Background: the front wheel shaft of a small tracked robot is driven by a chain sprocket close to the frame. This hub joins sprocket and shaft. Positions run outward from the outer face of the shaft's collar.

- Shaft 20 mm, with a 6 × 6 × 28 key centred at 17. The collar is 28 mm across and 5 thick.
- A fixed bearing housing, 60 mm across, ends at −5; its 104 mm flange ends at −18.
- Sprocket: 3 mm thick, from 1.5 to 4.5, with a 56.2 mm bore and four M6 clearance holes on a 72 mm circle.
- At 38 stands a bearing's inner ring, 28.6 mm across; its outer ring must not be touched.
- From 19.5 outward, a part with a 40 mm bore swings round the hub.
- 52 N m peak; the axle nut clamps the hub with about 31 kN.
- Ten a year.

The hub does two jobs: it turns the sprocket, and it passes the axle nut's clamping force from the bearing ring to the collar. Every face is round, so it is turned from 6061-T6 and broached for the key.

The sprocket sits on a 56 mm spigot against an 86 mm flange with four M6 threads. The flange reaches back over the fixed housing, in a 62 mm recess that clears it by 1 mm all round and 2 mm endwise. This keeps the chain close to the bearing. A smaller recess, 29 mm across, takes the collar.

Outward the hub is a 32 mm sleeve, 4 mm clear of the swinging part. Its end narrows to 28 mm, so that it presses on the inner ring alone. There, and at the collar, the clamping stress is highest: 31,000 / 212 = 146 MPa on the chamfered faces. The key's 5.2 kN presses on about 55 mm² of the hub, 95 MPa. Both are well below the alloy's 275.

The part in FreeCAD (millimetres):

```python
"""Drive hub. z runs outward from the robot's centre plane; the outer face of the shaft's collar is z = 296."""

import math
import FreeCAD as App
import Part
from FreeCAD import Vector

BEARINGS = {6304: (20, 52, 15, 30.3), 6204: (20, 47, 14, 28.6), 6004: (20, 42, 12, 27), 6007: (35, 62, 14, 43.8), 5903: (17, 30, 18, 22), 6902: (15, 28, 7, 19.2)}  # bore, outside, width, inner ring
SPROCKET_T = 3
SPROCKET_BORE, SPROCKET_PCD, SPROCKET_FLANGE = 56, 72, 86
WHEEL_CHAIN = 299
SHAFT = 20
SHAFT_COLLAR = 28
SHAFT_COLLAR_T = 5
CARTRIDGE_BELL = 60
CARTRIDGE_END = 291
DRIVE_HUB_START, DRIVE_HUB_RIM, SLEEVE = 293, 5, 32
KEY = 6
KEYWAY_TOP = 12.8
TRACK_Y = 382.5
FLIPPER_GAP = 69
FLIPPER_IN = TRACK_Y - FLIPPER_GAP / 2


def polar(r, angle, at=(0, 0)):
    return (at[0] + r * math.cos(math.radians(angle)), at[1] + r * math.sin(math.radians(angle)))


def circle_of(count, pcd, start=0, at=(0, 0)):
    return [polar(pcd / 2, start + 360 * k / count, at) for k in range(count)]


def bearing_of(a, b):
    return math.degrees(math.atan2(b[1] - a[1], b[0] - a[0]))


def section(points, edge=0):
    """A half section (radius, z) to revolve, anticlockwise, its square outer corners chamfered."""
    corners = []
    for a, b, c in zip(points[-1:] + points, points, points[1:] + points[:1]):
        square = abs((bearing_of(b, c) - bearing_of(a, b)) % 360 - 90) < 1
        size = min(edge, math.dist(a, b) / 2.5, math.dist(b, c) / 2.5) if square and b[0] else 0
        corners += [polar(size, bearing_of(b, a), b), polar(size, bearing_of(b, c), b)] if size else [b]
    return Part.Face(Part.makePolygon([Vector(r, 0, z) for r, z in corners + corners[:1]]))


def steps(outside, inside=(), start=0, edge=0.5):
    """The half section of a stepped round piece: outside and inside list (diameter, z where it ends)."""
    def wall(rows):
        return [(d / 2, z) for (d, end), begin in zip(rows, [start] + [row[1] for row in rows]) for z in (begin, end)]

    return section(wall(outside) + wall(inside or [(0, outside[-1][1])])[::-1], edge)


def through(d, spots):
    return [Part.makeCylinder(d / 2, 2000, Vector(x, y, -1000)) for x, y in spots]


SPROCKET_SCREWS = circle_of(4, SPROCKET_PCD, 45)


def keyway(width, top):
    return Part.makeBox(top, width, 1000, Vector(0, -width / 2, -500))


COLLAR_SEAT = CARTRIDGE_END + SHAFT_COLLAR_T
INNER_SEAT = FLIPPER_IN - BEARINGS[6204][2]

seat = WHEEL_CHAIN - SPROCKET_T / 2
profile = steps(
    [(SPROCKET_FLANGE, seat), (SPROCKET_BORE, seat + SPROCKET_T + 1), (SLEEVE, INNER_SEAT - 2), (SHAFT_COLLAR, INNER_SEAT)],
    [(CARTRIDGE_BELL + 2, DRIVE_HUB_START), (SHAFT_COLLAR + 1, COLLAR_SEAT), (SHAFT, INNER_SEAT)],
    DRIVE_HUB_START - DRIVE_HUB_RIM,
)
part = profile.revolve(Vector(0, 0, 0), Vector(0, 0, 1), 360)
for hole in through(6, SPROCKET_SCREWS):
    part = part.cut(hole)
part = part.cut(keyway(KEY, KEYWAY_TOP))

result = part.removeSplitter()
Part.show(result)
```
